This is one side of the fork in which a robot's arm swings out sideways. It holds a bearing, a fixed gear wheel and a sensor. Four a year, indoors.

Datum is the joint axis. The fork's root ends 31.5 mm inboard of it. It has two M4 threads and two 3 mm dowels on a line 27.5 mm inboard: threads 8 mm above and below the axis's level, dowels 13.5 mm. The root's end sits on the flat face of a belt pulley, 85 mm across, which turns with the fork. On the inner face sits a flanged bearing, 19 mm outside, with 4 mm of body behind its flange. Round it goes the wheel, with four M3 threads on a 28 mm circle at 45 degrees to the vertical, and two 3 mm dowels on that circle, top and bottom. The sensor stands outside, on M3 screws 14 mm inboard and outboard.

At stall the wheel takes 12.8 N m and a sideways push of 700 N. The bearing pushes back with 450 N, so 250 N are left on the axis. The wheel's bevel teeth, 19 mm from the axis and 14.6 mm in from the plate's inner face, take that push, and also press the wheel outward along the axis with 230 N.

The torque enters at the wheel and leaves at the root, both times in the plane of the piece, so a flat plate carries it well. Dowels take the load in that plane, and screws clamp. At the wheel, 12.8 N m over 28 mm is 460 N on each dowel, and half of the 700 N push can bring one of them to 810 N. At the root, the 250 N adds up to 6.9 N m, and over 27 mm that makes 730 N. With its own half of the 250 N, a dowel there sees at most 770 N. In 6 mm of 6061 even 810 N is only about 45 MPa of bearing pressure.

The 230 N bends the plate outward, and so can the 700 N push, which acts 17.6 mm inward of the plate's middle. It is worst about where the arm hangs or points up: the teeth then mesh below or above the axis, and the push can run outboard. At the root's near edge, 19.5 mm inboard, the push makes 12.3 N m and the 230 N another 4.5 N m: 74 MPa in a section of 38 by 6 mm. The root's screws hold the plate down with a lever of only 3.7 mm, from their line to the plate's end. That is 2.6 kN on each, still under the 4 kN or so to which an M4 screw of class 8.8 is tightened.

Six millimetres also houses the bearing's 4 mm body with metal to spare. The seat is bored 0.01 mm under 19 for a light press. Dowel holes are reamed to 3.02 so the plate slips on.

Wheel screws, wheel dowels and sensor threads share the 28 mm circle at 45 degree steps. That leaves nearly 3 mm between each hole and the bearing.

The outline, 38 mm high with rounded free corners, is laser-cut before boring and drilling.

The plate ends 31.2 mm from the axis, 0.3 mm short of the root's end. Flush with the root, it would touch the pulley, with no gap. A laser-cut edge can stand 0.1 mm or more proud, and then the dowels wouldn't line up.

The model, in OpenSCAD:

```openscad
// Rear cheek.

$fn = 96;

// clearance holes
CLEAR_3 = 3.4;
CLEAR_4 = 4.5;
F6800 = [10, 19, 5, 12.8, [21, 1]];  // bore, outside, width, inner ring, flange
LOCATOR_HOLE = 3.02;
SEAT_TIGHT = 0.02;
SMALL_SEAT = F6800[1] - SEAT_TIGHT / 2;
POT_FEET = 28;
PULLEY_HUB = [28.5, 3];
PULLEY_FACE = 11;
PULLEY_FLANGE = [85, 1.5];
PULLEY_H = PULLEY_HUB[1] + PULLEY_FACE + PULLEY_FLANGE[1];
CAGE_W = 165;
SHOULDER = [155, -18, 1216];  // where this joint's axis meets the one on which the whole fork turns, from the robot's middle
SPACER = [10, 6];
SHOULDER_T = 8;
SHOULDER_X = CAGE_W / 2 + SPACER[1] + SHOULDER_T;  // outer face of the chest's shoulder plate, which carries the fork's bearings
HOUSING_OUT = 11.5;
CHEEK_T = 6;
CHEEK_R = 19;
CORNER_R = 5;
WHEEL_PCD = 28;
BLOCK_X = SHOULDER_X + HOUSING_OUT + PULLEY_H - SHOULDER[0];
PULLEY_GAP = 0.3;  // keeps the laser-cut end clear of the pulley that the root sits on
BLOCK_SCREW = [4, 8];
BLOCK_DOWEL = 13.5;
WHEEL_DOWELS = [90, 270];

module holes(d, points) {
    for (p = points)
        translate(p) circle(d = d);
}

function polar(radius, degrees) = radius * [cos(degrees), sin(degrees)];

function on_circle(pcd, angles = [45, 135, 225, 315]) = [for (a = angles) polar(pcd / 2, a)];

// The screws and the dowels of a cheek.
module fork_fixings() {
    x = BLOCK_X + BLOCK_SCREW[0];
    holes(CLEAR_4, [for (s = [-1, 1]) [x, s * BLOCK_SCREW[1]]]);
    holes(LOCATOR_HOLE, [for (s = [-1, 1]) [x, s * BLOCK_DOWEL]]);
}

// The bevel wheel's dowels and screws, and the potentiometer's feet.
module gear_fixings() {
    holes(LOCATOR_HOLE, on_circle(WHEEL_PCD, WHEEL_DOWELS));
    holes(CLEAR_3, on_circle(WHEEL_PCD));
    holes(3, [for (s = [-1, 1]) [s * POT_FEET / 2, 0]]);
}

module fork_face() {
    end = BLOCK_X + PULLEY_GAP;
    corner = CHEEK_R - CORNER_R;
    hull() {
        translate([end, -CHEEK_R]) square([corner - end, 2 * CHEEK_R]);
        for (y = [-corner, corner])
            translate([corner, y]) circle(r = CORNER_R);
    }
}

// A cheek across y, with its bearing seat at the origin.
rotate([90, 0, 0])
    linear_extrude(height = CHEEK_T, center = true)
        difference() {
            fork_face();
            circle(d = SMALL_SEAT);
            fork_fixings();
            gear_fixings();
        }
```
